What is wanted is a ring that holds the glass on an underwater lamp without shading it, 120 a year. Measured back from the ring's front, the glass has a flange 25 mm in diameter lying from 2 to 5 mm. Its dome, 11 mm in radius, bulges forward from a centre at 5 mm, where the LED sits, and light must leave up to 65° each side of the axis. The lamp's body starts at 5 mm with an outer M27 x 1 thread that ends at 15 mm, and has a shoulder at 18 mm. The ring must press the glass on its O-ring before it meets that shoulder. A side plate stands 20 mm from the lamp's axis. The lamp works in sea water at 100 m, where the pressure helps to seat the glass.

Light sets the front edge. The opening is 22 wide with a 0.5 chamfer, so a ray from the LED clears it up to atan(11.5/5) = 66°.

Behind the opening a lip 2 thick overlaps the flange by 1.5 all round. That is enough, since the lip only preloads the O-ring and water pressure does the rest.

The ring is turned from aluminium 6061-T6, bored and threaded before it is parted off, then anodised. A 25.2 bore centres the glass. A relief 3 wide follows, so the thread can be cut to a clean end, and about 7.5 mm of M27 x 1 engages the body.

At 17.5 long it stops 0.5 before the shoulder, so tightening always loads the glass. The outside is 30, which leaves 1.5 of wall over the thread.

The model, in build123d:

```python
"""Lamp bezel."""

from build123d import *

PLAY = 0.2  # on the diameter, of the bore round the glass and of the relief over the thread
EDGE = 0.5
LAMP_D = 30
LAMP_M, BEZEL_L, BEZEL_LIP, APERTURE, WINDOW = 27, 17.5, 2, 22, (25, 3)  # M27 x 1
LAMP_FACE = BEZEL_LIP + WINDOW[1]
BEZEL_RELIEF = LAMP_FACE - 0.5
RELIEF_W = 3
CUT = Mode.SUBTRACT


def rod(d, z0, z1, mode=Mode.ADD, places=(Location(),)):
    """A boss, or with CUT a bore, from z0 to z1 at each place."""
    add([Solid.make_cylinder(d / 2, abs(z1 - z0)).moved(p * Pos(0, 0, min(z0, z1))) for p in places], mode=mode)


def rims(part, *circles):
    """The round edges (diameter, z) about the axis."""
    return [e for e in part.edges().filter_by(GeomType.CIRCLE) for d, z in circles
            if abs(e.radius - d / 2) < 0.001 and (e.arc_center - Vector(0, 0, z)).length < 0.001]


def sleeve(d, bore, z0, z1):
    with BuildPart() as ring:
        with BuildSketch(Plane.XY.offset(z0)):
            Circle(d / 2)
            Circle(bore / 2, mode=CUT)
        extrude(amount=z1 - z0)
    return ring.part


with BuildPart() as bezel:
    add(sleeve(LAMP_D, APERTURE, 0, BEZEL_L))
    rod(WINDOW[0] + PLAY, BEZEL_LIP, BEZEL_L, CUT)
    rod(LAMP_M, BEZEL_RELIEF, BEZEL_L, CUT)
    rod(LAMP_M + PLAY, BEZEL_RELIEF, BEZEL_RELIEF + RELIEF_W, CUT)  # thread relief
    chamfer(rims(bezel, (LAMP_D, 0), (APERTURE, 0)), EDGE)

result = bezel.part
```
